Please design the wall that closes the left front of a bench machine's operator console. We need 300 a year.

Datum: x = 0 at the machine's middle, y = 0 where console meets base, z = 0 on the bench.

- The wall starts at x = 80, welded to a recess plate, runs left along y = -132, and returns along the base's side to y = 0.
- A sloping face is welded along its top. The face's inside rises from y = -132, z = 38, leaning back 35° from vertical, to z = 174, then runs level to y = 0.
- A floor sheet is welded inside, from z = 15 to 16.5.
- The base's side is at x = -420, with M3 threads at y = -6, z = 52 and 139. Leave room for paint. Nothing may pass x = -425.

Face and floor will be cut to follow whatever corner you choose. Operators lean on it and trolleys bump it. It is seen from the front, so it must look clean in white.

The wall has to take knocks, weld to its neighbours and show no rough seam. I make it from one 1.5 mm DC01 sheet, laser cut, rolled and painted white after welding.

The corner is the main choice. A square corner made from two sheets would need a weld ground flush just where trolleys hit. One rolled curve of 45 mm outside radius has no upright seam and no sharp corner.

The front is only 23 mm high, from z = 15 to the foot of the slope at 38. Round the curve the top edge climbs to about z = 102, then follows the 35° slope up the side to 174. The laser cuts that whole edge in the flat, so the face lies on it along its length.

The side's inner surface stands at x = -420.4, which leaves 0.4 mm for paint and bending scatter. Two 3.4 mm holes take the M3 screws.

The model, in CadQuery:

```python
"""Left skirt."""

import math
import cadquery as cq

SHEET, BEND_R, COVER_PLAY = 1.5, 1.5, 0.4  # covers; the play takes their paint and the scatter of bending
CLEAR = {3: 3.4, 4: 4.5, 5: 5.5, 6: 6.6, 8: 9.0}

FOOT_H = 15
BASE_HALF = 420
DECK_Z = 174
CONSOLE_Y, KNEE_Z, LEAN, CORNER_R = -132, 38, 35, 45
CONSOLE_HALF = BASE_HALF + COVER_PLAY + SHEET
BROW_Y = CONSOLE_Y + (DECK_Z - KNEE_Z) * math.tan(math.radians(LEAN))
RECESS_X = (80, 294)
CONSOLE_SCREW_Y = -6
CONSOLE_SIDE_Z = (52, 139)


def skirt(start):
    """The console's wall from x = start round the right corner; its top edge follows the sloping face."""
    cx, cy = CONSOLE_HALF - CORNER_R, CONSOLE_Y + CORNER_R

    def top(turn):
        return KNEE_Z + CORNER_R * (1 - math.cos(turn)) / math.tan(math.radians(LEAN))

    def section(turn):
        corners = [
            (CORNER_R - 5, top(turn)),
            (CORNER_R + 5, top(turn)),
            (CORNER_R + 5, DECK_Z + 20),
            (CORNER_R - 5, DECK_Z + 20),
        ]
        return cq.Wire.makePolygon(
            [cq.Vector(cx + r * math.sin(turn), cy - r * math.cos(turn), z) for r, z in corners],
            close=True,
        )

    wall = (
        cq.Workplane("XY", origin=(0, 0, FOOT_H))
        .moveTo(start, CONSOLE_Y)
        .lineTo(cx, CONSOLE_Y)
        .tangentArcPoint((CONSOLE_HALF, cy), relative=False)
        .lineTo(CONSOLE_HALF, 0)
        .lineTo(CONSOLE_HALF - SHEET, 0)
        .lineTo(CONSOLE_HALF - SHEET, cy)
        .tangentArcPoint((cx, CONSOLE_Y + SHEET), relative=False)
        .lineTo(start, CONSOLE_Y + SHEET)
        .close()
        .extrude(DECK_Z - FOOT_H)
    )
    above_front = (
        cq.Workplane("XY")
        .box(cx - start, 4, DECK_Z - KNEE_Z, centered=False)
        .translate((start, CONSOLE_Y - 1, KNEE_Z))
    )
    above_corner = cq.Solid.makeLoft([section(k * math.pi / 24) for k in range(13)])
    above_side = (
        cq.Workplane("YZ", origin=(BASE_HALF - 1, 0, 0))
        .polyline([(cy, top(math.pi / 2)), (BROW_Y, DECK_Z), (0, DECK_Z), (0, DECK_Z + 5), (cy, DECK_Z + 5)])
        .close()
        .extrude(CONSOLE_HALF - BASE_HALF + 2)
        .edges("|X")
        .edges(cq.selectors.NearestToPointSelector((CONSOLE_HALF, BROW_Y, DECK_Z)))
        .fillet(BEND_R)
    )
    screws = (
        cq.Workplane("YZ", origin=(CONSOLE_HALF, 0, 0))
        .pushPoints([(CONSOLE_SCREW_Y, z) for z in CONSOLE_SIDE_Z])
        .circle(CLEAR[3] / 2)
        .extrude(-SHEET)
    )
    return wall.cut(above_front).cut(above_corner).cut(above_side).cut(screws)


result = skirt(-RECESS_X[0]).mirror("YZ")
```
